- Purpose: fixes the wrist motor to the end of a robot arm's forearm, by the motor's tail.
- Datum: the flat ends of four M3 posts, ±6.5 mm along the wrist axis and ±8.5 mm across it.
- The motor's tail ends 5.4 mm from the posts. Its two flanges face outward, 29 mm apart, with M2.5 nuts behind them 8.2 mm from the posts, at ±8.5 mm.
- From 12 mm on, a raised cover stands out of each flange.
- The posts' screws go in before the motor; their heads are 3 mm high.
- Bending: up to 3.5 N m across the wrist axis when the hand jams.
- 200 a year, as light as is sensible.

The motor is held on two opposite faces and the posts on a third, which makes a small U: 2 mm 5052 sheet, cut and folded.

Its inside is 29.2 mm, so the motor slides in with 0.1 mm a side. The legs are 11.7 mm high and stop 0.3 mm short of the raised covers. The 2 mm floor leaves 3.4 mm below the motor's tail, just enough for the 3 mm screw heads.

At 26 mm wide, the seat keeps 3 mm of metal outside the flange holes. Those holes lie less than 3 mm from the bends, and folding would pull them out of shape. They are drilled afterwards, in line through both legs.

The bending pulls each post screw with 3.5 / 0.017 / 2 = 103 N, 8.1 mm from the leg. Beside the screw's hole, half the floor has 9.6 mm of width left, so the stress is at most 103 × 8.1 / 6.4 = 130 MPa, about two thirds of yield.

CAD program (CadQuery, mm):

```python
"""Wrist seat."""

import cadquery as cq

THICK = 5
SHEET, BEND = 2, 2  # aluminium sheet and its inside bend radius
CLEAR = {2: 2.4, 2.5: 2.9, 3: 3.4}  # clearance holes by thread
MEDIUM = dict(face=14.5, raised_tail=32, end=8.5, end_row=35.8)  # MX-28 case
FLANGE_SCREW = 2.5
FORK_CORNER = 2
LEG_PLAY = 0.1  # at each leg, so that the motor slides in; the screws spring the legs in
SIDE_PLAY = 0.3
FOREARM, FORK_LONG, FOREARM_POST = 148, 71, 18
SPACER_COUNT = 3
FOREARM_HOLES = (13, 17)
SEAT_WIDE = 26
SEAT_X = FORK_LONG + SPACER_COUNT * THICK + FOREARM_POST
SEAT_ROW = FOREARM - SEAT_X - MEDIUM["end_row"]


def channel(inside, high, wide):
    """A U on z = 0, its legs at both ends of x, and a round at each free corner."""
    space = (
        cq.Workplane("XY")
        .box(inside, wide, high, centered=(True, True, False))
        .edges("|Y and <Z").fillet(BEND)
        .translate((0, 0, SHEET))
    )
    return (
        cq.Workplane("XY")
        .box(inside + 2 * SHEET, wide, high, centered=(True, True, False))
        .edges("|Y and <Z").fillet(BEND + SHEET)
        .cut(space)
        .edges("|X and >Z").fillet(FORK_CORNER)
    )


inside = 2 * (MEDIUM["face"] + LEG_PLAY)
high = FOREARM - SEAT_X - MEDIUM["raised_tail"] - SIDE_PLAY

seat = (
    channel(inside, high, SEAT_WIDE)
    .copyWorkplane(cq.Workplane("XY", origin=(0, 0, SHEET)))
    .rarray(*FOREARM_HOLES, 2, 2)
    .hole(CLEAR[3])
    .copyWorkplane(cq.Workplane("YZ", origin=(inside / 2 + SHEET, 0, 0)))
    .pushPoints([(-MEDIUM["end"], SEAT_ROW), (MEDIUM["end"], SEAT_ROW)])
    .hole(CLEAR[FLANGE_SCREW])
)

result = seat
```
